- Holds the fixed end of a tension spring that loads a sliding pulley.
- Datum: the face of a 3 mm upright plate, with a 3.4 mm hole for one M3 screw from behind.
- The spring runs parallel to the plate, its axis 28 mm from the face.
- Spring: 15 mm outside, 1.4 mm wire, with a hook at each end. Its coils begin right at the post.
- Pull: 10 to 36 N, square to the post, changing constantly as the pulley moves.
- The hook must not creep along the post or jump off when the spring snaps back.
- Inside a ventilated outdoor box; damp air.
- Volume: 120 a year.

The hook needs a groove that keeps it 28 mm from the plate. Since the 15 mm coils start right at the post, the groove has to admit them too, so it is 15.2 mm wide between its shoulders. Its neck is 6 mm thick. At the inner shoulder 36 N × 7.6 mm bends it to only 13 MPa.

The foot is 14 mm across, because one M3 screw must resist the tilt: 36 N × 28 mm over a 6.5 mm lever adds some 155 N to the screw, well below its preload. The thread is 6 mm deep.

All of this is round, so it is turned from 14 mm bright bar in 303 stainless, which cuts freely and needs no plating that the hook would rub away. The post is 38 mm long.

CAD program (OpenSCAD, mm):

```openscad
// Anchor post.

$fn = 96;
eps = 0.01;

REEL_Y = 42;
SPRING_Y = 14;
POST_D = 14;
POST_GROOVE = 6;

POST_THREAD = 6;

length = REEL_Y - SPRING_Y;


// z = 0 is the groove for the spring's hook.
module post(length) {
    r = POST_D / 2;
    groove = POST_GROOVE / 2;
    rotate_extrude()
        polygon([
            [0, -length], [r - 0.5, -length], [r, 0.5 - length],
            [r, -7.6], [groove, -7.6], [groove, 7.6], [r, 7.6],
            [r, 9.5], [r - 0.5, 10], [0, 10]
        ]);
}


module hole(d, depth) {
    translate([0, 0, -eps])
        cylinder(d = d, h = depth + eps);
}


difference() {
    post(length);
    translate([0, 0, -length]) {
        hole(3, POST_THREAD);
        hole(2.5, POST_THREAD + 2);
    }
}
```
